Pupils steer a desktop robot with a two-thumb hand control, at most 120 mm long, and this is its upper housing, needed 50 times a year. From the middle of its lower rim, x along the control and z up, two thumbstick boards of 26 × 34 × 1.6 mm are centred at x = ±31.7 with their undersides at z = 3.8 and holes 20 × 26 mm apart; each stick has a dome of 13.5 mm radius about a pivot at z = 11.8, tilts by 25°, and has a row of pins that runs from y = −13 out past the board's edge to −19 at z = 7.25, for a plug 12.7 mm wide and 2.5 mm thick. A separate bottom closes the housing from below, and tapping screws of 2.2 mm come up through it and the boards' holes to z = 11.7.

The shell must drop over sticks and pins, clamp the boards and feel right in two hands. It is a PLA print, 106 × 38 × 17.8 mm with 1.6 mm walls and a 19 mm waist between two round lobes.

Eight 5 mm posts hang from the top down to the boards' upper faces at z = 5.4, each tied to the wall by a rib. The screws get 6.3 mm of thread in their 1.7 mm holes and clamp the boards between bottom and posts.

The stick holes are 26.2 mm wide. At the top's underside the dome is 25.5 mm across, so only about 0.3 mm stays open round it while the stick is centred.

The plug slots, 13.4 mm wide, run down to the rim. Closed windows would catch on the pins as the shell goes on.

It is printed with the top on the bed. The upper edge is a 2 mm chamfer, which leaves the bed at 45° and is rounded into the wall, and the posts grow upward, so no supports are needed.

CAD program (CadQuery, mm):

```python
"""Controller shell."""

import cadquery as cq

EDGE = 0.3  # chamfer on the mouths of the stick holes; the lower rim has twice as much
PCB_T = 1.6
PAD_L, PAD_W, PAD_H, PAD_R, PAD_WALL, PAD_EDGE = 106, 38, 17.8, 11, 1.6, 2
WAIST_W, WAIST_X, WAIST_R, WAIST_FLARE = 19, (6, 15.3), 9, 9
STICK_X, STICK_HOLE, PLUG_SLOT = 31.7, 26.2, (13.4, 3.6)
STICK_HOLES = (20, 26)
STICK_Z = 3.8
POST_D = 5
STICK_SCREWS = [(s * STICK_X + a * STICK_HOLES[0] / 2, b * STICK_HOLES[1] / 2) for s in (1, -1) for a in (1, -1) for b in (1, -1)]


def outline(*corners):
    """A polygon through (x, y, corner radius)."""
    wire = cq.Wire.makePolygon([cq.Vector(x, y, 0) for x, y, _ in corners], close=True)
    for x, y, radius in corners:
        corner = min(wire.Vertices(), key=lambda v: (v.Center() - cq.Vector(x, y, 0)).Length)
        wire = wire.fillet2D(radius, [corner])
    return wire


def mirrored(half):
    """The corners of an outline that is symmetric about x."""
    return [*half, *[(c[0], -c[1], *c[2:]) for c in reversed(half)]]


def pad_outline(inset=0.0):
    lobe = [(WAIST_X[0], WAIST_W / 2, WAIST_R), (WAIST_X[1], PAD_W / 2, WAIST_FLARE), (PAD_L / 2, PAD_W / 2, PAD_R)]
    wire = outline(*mirrored([*reversed(lobe), *[(-x, y, r) for x, y, r in lobe]]))
    if inset:
        wire = wire.offset2D(-inset)[0]
    return cq.Workplane("XY").add(wire).toPending()


board_top = STICK_Z + PCB_T
boss_height = PAD_H - PAD_WALL - board_top

shell = (
    pad_outline()
    .extrude(PAD_H)
    .edges(">Z")
    .chamfer(PAD_EDGE)  # the round leaves the bed at 45 degrees
    .edges()
    .filter(lambda e: abs(e.Center().z - (PAD_H - PAD_EDGE)) < 0.01)
    .fillet(4)
    .edges("<Z")
    .chamfer(2 * EDGE)
)
room = pad_outline(PAD_WALL).extrude(PAD_H - PAD_WALL).edges(">Z").chamfer(PAD_EDGE - 0.8)
shell = shell.cut(room)

# bosses that bear on the stick boards
bosses = (
    cq.Workplane("XY", origin=(0, 0, board_top))
    .pushPoints(STICK_SCREWS)
    .circle(POST_D / 2)
    .extrude(boss_height)
    .pushPoints([(x, y * (PAD_W - POST_D) / STICK_HOLES[1]) for x, y in STICK_SCREWS])
    .rect(2, 3.4)
    .extrude(boss_height)
    .pushPoints(STICK_SCREWS)
    .circle(1.7 / 2)
    .cutBlind(boss_height)
)
shell = shell.union(bosses)

shell = (
    shell.copyWorkplane(cq.Workplane("XY", origin=(0, 0, PAD_H)))
    .pushPoints([(STICK_X, 0), (-STICK_X, 0)])
    .cskHole(STICK_HOLE, STICK_HOLE + 2 * EDGE, 90, depth=PAD_WALL)
)

# for five-way plugs; open to the rim, so that the shell goes down over the sticks' pins
plug_slots = (
    cq.Workplane("XY")
    .pushPoints([(s * STICK_X, -PAD_W / 2) for s in (1, -1)])
    .rect(PLUG_SLOT[0], 2 * PAD_WALL + 1)
    .extrude(board_top + PLUG_SLOT[1])
)
shell = shell.cut(plug_slots)

result = shell
```
